Your part joins an air cylinder's push rod to the plate of a vertical slide. It must pass on thrust and lift but no sideways force, as the two may be up to 2 mm out of line.

The datum is the plate's front face. The rod's axis stands 30 mm in front of it. The rod ends in a button 18 mm in diameter and 6 mm thick, under a neck 9 mm in diameter and 8 mm long; above that it is 18 mm again. The part has to slide onto the button from the front, toward the plate, with the rod already in place.

In the plate, on one line level with the button's underside, are two M6 threads 86 mm apart and two 6 mm dowels 40 mm apart, which stand out 9 mm. Both pairs are centred on the rod's axis. M6 x 45 screws come from the front. Thrust is 754 N down and 190 N up. Ten a year.

The bar goes on with the rod in place, so the button's slot has to open at the rear. I mill a T-slot from the rod's axis back through the rear face of a C45 bar 116 x 44 x 26 mm.

The slot is 22 mm wide for the button and 13 mm for the neck, which gives 2 mm of float each way. It is 6.2 mm high, so there is only 0.2 mm of lost motion between push and lift. Under the button 13 mm of solid steel remains. The slot is 13 mm deep, and the rod's full diameter starts 1 mm above the bar.

The dowels take the thrust in shear: 754 / (2 x 28.3) = 13 N/mm². Their reamed holes are 10 mm deep. Counterbores 7.5 mm deep take the screw heads.

The model, in build123d:

```python
"""Drive bar. The origin is on the rod's axis, at the bar's underside; the plate's front face, the datum, is at y = 30."""

from collections import namedtuple
from build123d import *

GUIDE_Y = 64
BLOCK_D = 44
RAM_T = 12
BAR_L = 116
BAR_H = 26
BAR_FRONT = 14
BAR_SCREW_PITCH, BAR_DOWEL_PITCH = 86, 40
T_SLOT_W, T_SLOT_H, T_NECK_W, T_SLOT_DEPTH = 22, 6.2, 13, 13  # the button floats 2 each way
EDGE, CORNER = 0.5, 1.5  # broken edges and rounded corners of milled pieces
RAM_Y = GUIDE_Y - BLOCK_D / 2 - RAM_T  # the plate's front face
BAR_D = RAM_Y + BAR_FRONT
CLEAR = {3: 3.4, 4: 4.5, 5: 5.5, 6: 6.6, 8: 9, 10: 11}
RECESS = {3: 6.5, 4: 8, 5: 10, 6: 11, 8: 14}
POINT = 0.3  # a drill's point, in diameters
NEAR = (0, -1, 0)
FAR = (0, 1, 0)
Holes = namedtuple("Holes", "kind at way d depth through pitch recess sink", defaults=(True, 0, None, 0))


def bolted(at, way, m, depth, recess=0, countersunk=False):
    """Clearance holes for screws of size m, plain, counterbored or countersunk to ISO 10642."""
    return Holes("drill", at, way, CLEAR[m], depth, recess=(RECESS[m], recess) if recess else None, sink=2.24 * m if countersunk else 0)


def reamed(at, way, d, depth, through=True):
    """H7 holes with a lead-in."""
    return Holes("ream", at, way, d, depth, through, sink=d + (1 if d > 4 else 0.6))


def core_d(holes):
    """The stock drill that goes before a tap or a reamer."""
    return round((holes.d - (holes.pitch or 0.2)) * 10 + 0.01) / 10


def drill_depth(holes):
    """How deep the full diameter of that drill goes."""
    return holes.depth + (0 if holes.through else {"tap": 3 * holes.pitch, "ream": 1}.get(holes.kind, 0))


def pair(a):
    return (-a / 2, a / 2)


def sink(*sets):
    """Cuts sets of holes into the part that is being built."""
    for h in sets:
        r = h.d / 2
        if h.recess:
            side = [(h.recess[0] / 2, 0), (h.recess[0] / 2, h.recess[1]), (r, h.recess[1])]
        else:
            side = [(h.sink / 2, 0), (r, h.sink / 2 - r)] if h.sink else [(r, 0)]
        side.append((r, h.depth))
        if h.through or h.kind == "seat":
            side.append((0, h.depth))
        elif h.kind == "drill":
            side.append((0, h.depth + POINT * h.d))
        else:
            core, deep = core_d(h), drill_depth(h)
            side += [(core / 2, h.depth), (core / 2, deep), (0, deep + POINT * core)]
        tool = Solid.revolve(Face(Wire.make_polygon([(x, 0, z) for x, z in [(0, 0), *side]])), 360, Axis.Z)
        with Locations(*[Plane(p, z_dir=h.way) for p in h.at]):
            add(tool, mode=Mode.SUBTRACT)


def outline(corners, plane=Plane.XY):
    """A sketch through corners (x, y) or (x, y, radius)."""
    with BuildSketch(plane) as sketch:
        Polygon(*[c[:2] for c in corners], align=None)
        for x, y, r in [c for c in corners if len(c) > 2 and c[2]]:
            fillet(sketch.vertices().sort_by_distance((x, y, 0))[0], r)
    return sketch.sketch


def rectangle(x0, x1, y0, y1, r=0):
    return [(x0, y0, r), (x1, y0, r), (x1, y1, r), (x0, y1, r)]


def prism(corners, start, end, plane=Plane.XY, mode=Mode.ADD):
    """Extrudes an outline along the plane's normal."""
    extrude(outline(corners, plane.offset(start)), end - start, dir=plane.z_dir, mode=mode)


def break_edges(part, axis, size=EDGE):
    """Chamfers the rims of the two outer faces across the axis."""
    faces = part.faces().filter_by(axis).sort_by(axis)
    chamfer([*faces[0].outer_wire().edges(), *faces[-1].outer_wire().edges()], size)


BAR_OUTLINE = rectangle(*pair(BAR_L), -BAR_FRONT, RAM_Y, CORNER)
BAR_HOLES = dict(
    screws=bolted([(x, -BAR_FRONT, BAR_H / 2) for x in pair(BAR_SCREW_PITCH)], FAR, 6, BAR_D, recess=7.5),
    dowels=reamed([(x, RAM_Y, BAR_H / 2) for x in pair(BAR_DOWEL_PITCH)], NEAR, 6, 10, through=False))

floor = BAR_H - T_SLOT_DEPTH
with BuildPart() as part:
    prism(BAR_OUTLINE, 0, BAR_H)
    break_edges(part, Axis.Z)
    for width, height in ((T_SLOT_W, T_SLOT_H), (T_NECK_W, T_SLOT_DEPTH)):
        with BuildSketch(Plane.XY.offset(floor)):
            with Locations((0, RAM_Y / 2)):
                SlotCenterToCenter(RAM_Y, width, rotation=90)
        extrude(amount=height, mode=Mode.SUBTRACT)
    sink(*BAR_HOLES.values())

result = part.part
```
